Stainless sampling needles, 2.5 mm across, slide up and down through the 10 mm aluminium floor of an instrument's head. Below the floor are open vessels of dilute hydrochloric acid.

- Each needle passes a plain 8 mm hole in the floor and must be guided there without scratching or wearing.
- Strokes are 74 mm, many times a day. By hand a needle may also be pulled out upward and put back, and its tip must then find the way in blind.
- The part must stay in place when a needle drags on it in either direction.
- It should close the hole against vapour.
- It must be replaceable with hand tools.
- Below the floor, at most 5 mm may stand out.

Each instrument has eight, so 1,600 are needed a year.

Acetal slides dry on stainless steel, does not scratch it and stands up to dilute acid vapour in passing contact. It is turned from bar, so it needs no mould.

The shank is 8.08 mm, a light press in the 8 mm hole that closes it against vapour, all but the gap round the needle, about 1% of the hole's area. An 11 mm flange, 2 mm thick, stops it on top. Below the floor a groove takes a 6 mm E-clip, so a needle pulled upward cannot draw the bush out. The shank ends 2.2 mm under the floor. With the clip off, it pushes out upward.

The bore is turned to 2.7 mm, and the press closes it to about 2.63 mm in the floor, which leaves the needle 0.13 mm of play over those 10 mm. Its mouth opens through the whole flange to a 6.7 mm funnel, so a tip put back from above finds the bore.

CAD program (CadQuery, mm):

```python
"""Needle bush."""

import cadquery as cq

GROOVE_D = 6
GROOVE_W = 0.75
E_CLIP_SHAFT = 8
TURNED_FIT = 0.08
CHASSIS_T = 10
NEEDLE_WAY = 2.7
BUSH_FUNNEL = 2
NEEDLE_BUSH_FLANGE = 11
GUIDE_TAIL = 2.1
BUSH_CLIP_AT = -CHASSIS_T - 0.1


def clip_groove(d, z):
    return [(d, z), (GROOVE_D, z), (GROOVE_D, z + GROOVE_W), (d, z + GROOVE_W)]


def clipped_tail(bore, clip_at):
    """Corners of a needle guide's shank: tight in its hole, and kept there by an E-clip."""
    d = E_CLIP_SHAFT + TURNED_FIT
    end = clip_at - GUIDE_TAIL
    return [(bore, end), (d - 2 * 0.3, end), (d, end + 0.3), *clip_groove(d, clip_at - GROOVE_W), (d, 0)]


# Corners as (diameter, z)
corners = [
    *clipped_tail(NEEDLE_WAY, BUSH_CLIP_AT),
    (NEEDLE_BUSH_FLANGE, 0),
    (NEEDLE_BUSH_FLANGE, 2),
    (NEEDLE_WAY + 2 * BUSH_FUNNEL, 2),
    (NEEDLE_WAY, 2 - BUSH_FUNNEL),
]

bush = (
    cq.Workplane("XZ")
    .polyline([(d / 2, z) for d, z in corners])
    .close()
    .revolve(360, (0, 0, 0), (0, 1, 0))
)

result = bush
```
